Where a motor's power cable enters its terminal box, something must keep coolant out and hold the cable.

- Cable: round, 12.5 mm, plastic sheath, fitted on site. Until then the entry must be tight by itself, to IP65.
- Seat in the box: 17.5 mm bore, 10 mm deep. A springy metal contact ring, 2.5 mm thick, lies on its floor and must stay there.
- A screwed plate closes the seat. Its collar, at its end 17 mm across outside and 14.4 mm inside, enters by 1.5 mm.
- Pull on the cable: 150 N.
- Coolant mist and oil, up to about 90 °C.
- 10,000 a year.

With the plate shut, 10 − 2.5 − 1.5 = 6 mm is left for the seal. I make it 7.2 mm long, so the collar squeezes it by 1.2 mm. The seat confines it outside, so most of the rubber is pressed inwards on the cable. That both seals and grips; the hold against 150 N is to be tested. Before the plate goes on, ring and seal together take 9.7 mm, so the seal lies wholly in its seat and can't tip.

The outside tapers from 17.5 to 17.3 mm for easy entry. The bore is about 12 mm, half a millimetre under the cable. A skin 0.8 mm thick closes the inner end, and the fitter pierces it when a cable is fitted. Until then no separate plug is needed.

NBR stands the oil and the heat. Compression moulding forms ring and skin in one piece, and the slight tapers let it out of the mould.

The model, in CadQuery:

```python
"""Power cable seal."""

import cadquery as cq

POWER_D = 13.5
GLAND_WALL = 2
CABLE_SEAL_L, CABLE_SEAL_LIP, CABLE_SEAL_SKIN = 7.2, 0.75, 0.8

d = POWER_D

outer, inner = d / 2 + GLAND_WALL, d / 2 - CABLE_SEAL_LIP

section = (
    cq.Sketch()
    .polygon(
        [
            (0, 0),
            (outer - 0.1, 0),
            (outer, CABLE_SEAL_L),
            (inner, CABLE_SEAL_L),
            (inner - 0.1, CABLE_SEAL_SKIN),
            (0, CABLE_SEAL_SKIN),
            (0, 0),
        ]
    )
    .vertices(cq.selectors.NearestToPointSelector((inner - 0.1, CABLE_SEAL_SKIN, 0)))
    .fillet(0.5)
)

seal = cq.Workplane("XZ").placeSketch(section).revolve(360, (0, 0, 0), (0, 1, 0))

result = seal
```
